A plastic hood, 3 mm thick, hangs in front of an arc chute on two M6 × 40 pan-head screws. They pass through a 3 mm insulating shield into tapped holes 18 mm deep in the chute's side walls. The screws must hold by at least 10 mm of thread but not reach the bottom.

Your part keeps the hood off the shield at each screw. Between the two, other screws' insulated heads stand 16 mm proud of the shield, and the hood must clear them by 5 mm. The shield's edge is 11 mm from the screw's axis.

It stands close to hot arc gas, so it must not conduct, melt or burn readily. Tightening squeezes it with about 1.7 kN. We use 300 a year.

The length follows from both ends. The heads and their clearance ask for 21 mm at least. Of the 40 mm screw, hood and shield take 6, so 10 mm of thread allows 24 at most. At 22 mm the hood clears the heads by 6, and 12 mm of thread holds in the 18 mm hole.

A thermoplastic sleeve would creep under the screw near hot gas and let it loosen; a metal one would conduct. G10 glass epoxy avoids both, but it holds no flame retardant and burns on once lit, so it misses the brief. The sleeve must be made of FR-4 instead, the same glass epoxy with a retardant, at the same sizes.

The bore is 6.6 mm, an easy fit on M6. Outside it is 14 mm, slightly more than the screw's head and inside the shield's edge. That leaves 120 mm² of section, and 1.7 kN presses it with 14 MPa.

It is a plain sleeve turned from rod, since a mould would never pay at this number.

The part in CadQuery (millimetres):

```python
"""Hood spacer."""

import cadquery as cq

HOOD_GAP = 22

outer = 14
inner = 6.6
length = HOOD_GAP

result = cq.Workplane("XY").circle(outer / 2).circle(inner / 2).extrude(length)
```
